A height gauge's slider runs without play on its main column, and a second column, 14.98 mm in diameter and 33 mm away, only keeps it from swinging; this part guides the slider's top there and carries the lock. It fits an 18 mm bore, 12 mm deep, with a flat seat at the mouth, and a rubber stop meets it 10.5 mm above that seat. An M5 x 0.5 lock screw points at the column's axis 5.5 mm above the seat, its end 8.6 mm from the axis when released and its lever's hub turning 16.3 mm from it, and pushes back with about 300 N when tightened; 3,000 a year are needed, for use among oil and fine chips.

Two jobs meet here: a loose guide and a strong thread. The bore is 15.03 mm, which leaves 0.05 mm of play on the diameter, or 0.025 mm all round the column. A closer fit would make the bushes fight each other whenever the two columns are not exactly 33 mm apart.

The 21 mm collar has a wall of only 3 mm, too short for the thread. A lug 8 mm wide therefore reaches out to 13.3 mm from the axis, 3 mm short of the lever's hub. The screw engages over 13.3 - 8.6 = 4.7 mm, about nine turns, and 300 N over half of π x 5 x 4.7 mm² is 8 MPa.

The piece is turned from phosphor bronze, which suits both the chromed column and the steel screw. The collar is turned at 27.6 mm and then milled back to leave the lug, with 3.2 mm radii where the two meet. A 17.95 mm spigot is bonded in the slider.

The model, in FreeCAD:

```python
"""Lock bush."""

import math

import FreeCAD as App
import Part
from FreeCAD import Vector

BOND = 0.05
EDGE = 0.5
COLUMN_D = 15
SEAT_Y = 31.5
BUSH_D = 18
BUSH_L = 12
COLLAR_D = 21
UPPER_COLLAR = 10.5
STEADY_BORE = COLUMN_D + 0.03  # the second column only keeps the slider from swinging
LOCK_Y = 37
LOCK_D = 5
LUG_W, LUG_REACH, LUG_BLANK = 8, 13.3, 27.6  # carries the thread behind the lever
LUG_ROOT_R, LUG_CORNER_R = 3.2, 1


def sleeve():
    """The bored, stepped round piece, its outer edges chamfered."""
    bore, bush, blank = STEADY_BORE / 2, (BUSH_D - BOND) / 2, LUG_BLANK / 2
    points = [
        (bore, -BUSH_L),
        (bush - EDGE, -BUSH_L),
        (bush, -BUSH_L + EDGE),
        (bush, 0),
        (blank - EDGE, 0),
        (blank, EDGE),
        (blank, UPPER_COLLAR - EDGE),
        (blank - EDGE, UPPER_COLLAR),
        (bore, UPPER_COLLAR),
    ]
    wire = Part.makePolygon([Vector(r, 0, z) for r, z in points + points[:1]])
    return Part.Face(wire).revolve(Vector(0, 0, 0), Vector(0, 0, 1), 360)


def lock_collar():
    r, w = COLLAR_D / 2, LUG_W / 2
    # centre of the fillet between collar and lug
    x = w + LUG_ROOT_R
    y = -math.sqrt((r + LUG_ROOT_R) ** 2 - x ** 2)
    half = math.atan2(-y, x) / 2
    k = r / (r + LUG_ROOT_R)
    c = LUG_CORNER_R
    d = c * (1 - math.sqrt(0.5))

    # each side of the lug, from the collar down to its end
    sides = []
    for side in (-1, 1):
        root = Vector(side * k * x, k * y, 0)
        root_mid = Vector(side * (x - LUG_ROOT_R * math.cos(half)), y + LUG_ROOT_R * math.sin(half), 0)
        flank_top = Vector(side * w, y, 0)
        flank_end = Vector(side * w, c - LUG_REACH, 0)
        corner_mid = Vector(side * (w - d), d - LUG_REACH, 0)
        corner_end = Vector(side * (w - c), -LUG_REACH, 0)
        sides.append([
            Part.Arc(root, root_mid, flank_top).toShape(),
            Part.LineSegment(flank_top, flank_end).toShape(),
            Part.Arc(flank_end, corner_mid, corner_end).toShape(),
        ])
    left, right = sides

    round_edge = Part.Arc(Vector(-k * x, k * y, 0), Vector(0, r, 0), Vector(k * x, k * y, 0)).toShape()
    lug_end = Part.LineSegment(Vector(w - c, -LUG_REACH, 0), Vector(c - w, -LUG_REACH, 0)).toShape()
    return Part.Face(Part.Wire([round_edge, *right, lug_end, *reversed(left)]))


collar = lock_collar()
collar.translate(Vector(0, 0, -2 * BUSH_L))
part = sleeve().common(collar.extrude(Vector(0, 0, 4 * BUSH_L)))
part = part.cut(Part.makeCylinder(LOCK_D / 2, COLLAR_D, Vector(0, 0, LOCK_Y - SEAT_Y), Vector(0, -1, 0)))

result = part.removeSplitter()
Part.show(result)
```
